A robot thumb swings 100° about an upright axis on this part, which also houses the servo for its roll. Take heights from the lower bearing's underside. Two ball bearings, 17 × 23 × 4 mm, stand at 0 to 4 and 9 to 13 mm. Below, from −15.5 to −2.5 mm, a servo hub with a 6.02 mm hexagon bore drives the part with up to 2 N m. The roll axis crosses at height 36.5 mm, 8.5 mm to one side of the swing axis. The roll servo's gearbox is 13 mm thick along it, and its 13 mm motor hangs down on the swing axis to height 4.5 mm. Two M1.6 screws hold that servo, at heights 31.5 and 41.5 mm, 13 mm from the roll axis. The roll shaft's bearings, 10 × 15 × 4 and 5 × 11 × 4 mm, have their outer faces 11 mm either side of the swing axis. The servo's lead leaves the gearbox's underside at height 28.5 mm, 5.3 mm from the swing axis toward the larger bearing and 13.8 mm from the roll axis, beyond the swing axis. An M2 screw holds a cable clip on the larger bearing's outer side, at height 27.5 mm and 0.5 mm from the swing axis toward the roll axis. The thumb's tip presses with 15 N up to 132 mm high; at worst the thumb leans outward, and the force passes 145 mm from the bearings' middle. We need 200 a year.

The motor hangs exactly on the swing axis, so the bearing journal can be a tube around it. A 13.2 mm bore in a 17 mm journal leaves a 1.9 mm wall and saves the height of stacking one above the other.

At worst 15 N acts 145 mm from the bearings' middle, which is 2.2 N m, or 240 N on each of two bearings 9 mm apart. In the tube that makes only about 7 MPa.

Below the bore's floor the part ends in a solid 6 mm hexagon for the servo's hub. A groove under the lower bearing takes a retaining ring.

On top, two walls stand either side of the gearbox and hold the roll bearings, bonded into seats 0.02 mm larger than the rings. The wall with the larger bearing is wider and takes the servo's screws. I turn the journal from 7075 and mill hexagon, head and walls. A notch lets the servo's lead in from above.

CAD program (CadQuery, mm):

```python
"""Thumb column. About the swing axis; the lower bearing's underside is at z = 18. The roll servo stands in it between two walls, and is screwed to the wider one."""

import math
import cadquery as cq

LEAD_IN = 0.3
BOND = 0.02
SNUG = 0.008  # a shaft is so much larger than its ball bearing's bore
THUMB_AT = (-41.7, 54.5)
SERVO_HALF = 6.5
WORM = 8.5
SERVO_MOTOR = (13, 24)
SERVO_HOLES = [(13, -5), (13, 5)]
HEX = 6
ROLL_BEARING, TAIL_BEARING, SWING_BEARING = (10, 15, 4), (5, 11, 4), (17, 23, 4)  # 6700, MR115 and 6703
SWING_SERVO_Z, SWING_BEARING_Z = 9, (18, 27)
COLUMN_Z, COLUMN_FLOOR, HEAD_Z, HEAD_X, LEAD_NOTCH = 15.9, 21.5, (41.5, 44.9), -11, (4.2, 40.6)  # the last: width, floor
CABLE_CLIP_AT = (0.5, 45.5)


def polar(r, degrees):
    return r * math.cos(math.radians(degrees)), r * math.sin(math.radians(degrees))


def touch(r, point, way):
    """Where a tangent from the point touches the circle r about the origin; way: 1 anticlockwise of the point, -1 clockwise."""
    u, v = point
    return polar(r, math.degrees(math.atan2(v, u) + way * math.acos(r / math.hypot(u, v))))


def lathe(*points):
    """Half a section (r, z), revolved about z."""
    return cq.Workplane("XZ").polyline(points).close().revolve(360, (0, 0, 0), (0, 1, 0))


HEX_LEAD_IN = 0.6


def chamfered_hexagon(flats, z0, z1):
    """A hexagon bar along z, turned off at both ends to just under its flats."""
    r = flats / 2 - 0.05
    bar = cq.Workplane("XY", origin=(0, 0, z0)).polygon(6, 2 * flats / math.sqrt(3)).extrude(z1 - z0)
    return bar.intersect(
        lathe((0, z0), (r, z0), (r + HEX_LEAD_IN, z0 + HEX_LEAD_IN), (r + HEX_LEAD_IN, z1 - HEX_LEAD_IN), (r, z1), (0, z1))
    )


RING_T = 0.5
RING_GROOVE = 16.4
COLUMN_BORE = SERVO_MOTOR[0] + 0.2
ROLL_SEATS, ROLL_LEDGE = [(-1, ROLL_BEARING), (1, TAIL_BEARING)], 1.2
MOUNT_TOP = SWING_BEARING_Z[1] + SWING_BEARING[2]

r, axis_z, groove, (under, floor) = (SWING_BEARING[0] + SNUG) / 2, THUMB_AT[1], SWING_BEARING_Z[0] - RING_T - 0.05, HEAD_Z
column = lathe(
    (0, COLUMN_Z), (r - LEAD_IN, COLUMN_Z), (r, COLUMN_Z + LEAD_IN), (r, groove), (RING_GROOVE / 2, groove), (RING_GROOVE / 2, SWING_BEARING_Z[0]),
    (r, SWING_BEARING_Z[0]), (r, MOUNT_TOP), (r + 0.7, MOUNT_TOP), (r + 0.7, under), (0, under),
)
column = column.union(chamfered_hexagon(HEX, SWING_SERVO_Z - 4, COLUMN_FLOOR))

near, far, back = ROLL_BEARING[1] / 2 + 1.5, TAIL_BEARING[1] / 2 + 1.5, -6.5
head = (
    cq.Workplane("XY", origin=(0, 0, under))
    .moveTo(*touch(r + 1, (HEAD_X, back), 1))
    .threePointArc((0, -r - 1), touch(r + 1, (-HEAD_X, WORM - far), -1))
    .lineTo(-HEAD_X, WORM - far)
    .lineTo(-HEAD_X, WORM + far)
    .lineTo(-SERVO_HALF, WORM + near)
    .lineTo(HEAD_X, WORM + near)
    .lineTo(HEAD_X, back)
    .close()
    .extrude(floor - under)
)

# The wider wall: its top edge is tangent to the round over the bearing and to the small one at the back
corner_r, corner_y, corner_z = 2, back + 2, axis_z + 5.5
run, rise = corner_y - WORM, corner_z - axis_z
lean = math.degrees(math.atan2(rise, run) - math.acos((near - corner_r) / math.hypot(run, rise)))


def on_near(degrees):
    u, v = polar(near, degrees)
    return WORM + u, axis_z + v


def on_corner(degrees):
    u, v = polar(corner_r, degrees)
    return corner_y + u, corner_z + v


servo_wall = (
    cq.Workplane("YZ", origin=(HEAD_X, 0, 0))
    .moveTo(back, floor)
    .lineTo(WORM + near, floor)
    .lineTo(WORM + near, axis_z)
    .threePointArc(on_near(lean / 2), on_near(lean))
    .lineTo(*on_corner(lean))
    .threePointArc(on_corner((lean + 180) / 2), (back, corner_z))
    .close()
    .extrude(-SERVO_HALF - HEAD_X)
)
tail_wall = (
    cq.Workplane("YZ", origin=(-HEAD_X, 0, 0))
    .moveTo(WORM - far, floor)
    .lineTo(WORM + far, floor)
    .lineTo(WORM + far, axis_z)
    .threePointArc((WORM, axis_z + far), (WORM - far, axis_z))
    .close()
    .extrude(HEAD_X + SERVO_HALF + 0.1)
)
column = column.union(head).union(servo_wall).union(tail_wall)

column = column.cut(cq.Workplane("XY", origin=(0, 0, COLUMN_FLOOR)).circle(COLUMN_BORE / 2).extrude(50))
column = column.cut(
    cq.Workplane("XY", origin=(-SERVO_HALF, -12, LEAD_NOTCH[1])).box(LEAD_NOTCH[0], 12, floor - LEAD_NOTCH[1], centered=False)
)  # the servo's lead is laid in from above

for way, (_, outside, width) in ROLL_SEATS:
    seat, ledge, face = (outside + BOND) / 2, (outside - ROLL_LEDGE) / 2, -HEAD_X
    section = [(0, 0), (face, 0), (face, seat + LEAD_IN), (face - LEAD_IN, seat), (face - width, seat), (face - width, ledge), (0, ledge)]
    column = column.cut(
        cq.Workplane("XY", origin=(0, WORM, axis_z))
        .polyline([(way * x, y) for x, y in section])
        .close()
        .revolve(360, (0, 0, 0), (1, 0, 0))
    )

wall_plane = cq.Workplane("YZ", origin=(HEAD_X, 0, 0))
column = column.cut(
    wall_plane.pushPoints([(WORM - y, axis_z + z) for y, z in SERVO_HOLES]).circle(1.6 / 2).extrude(-HEAD_X)
)
column = column.cut(
    cq.Workplane("YZ", origin=(HEAD_X, 0, 0)).moveTo(*CABLE_CLIP_AT).circle(2 / 2).extrude(-HEAD_X)
)

result = column
```
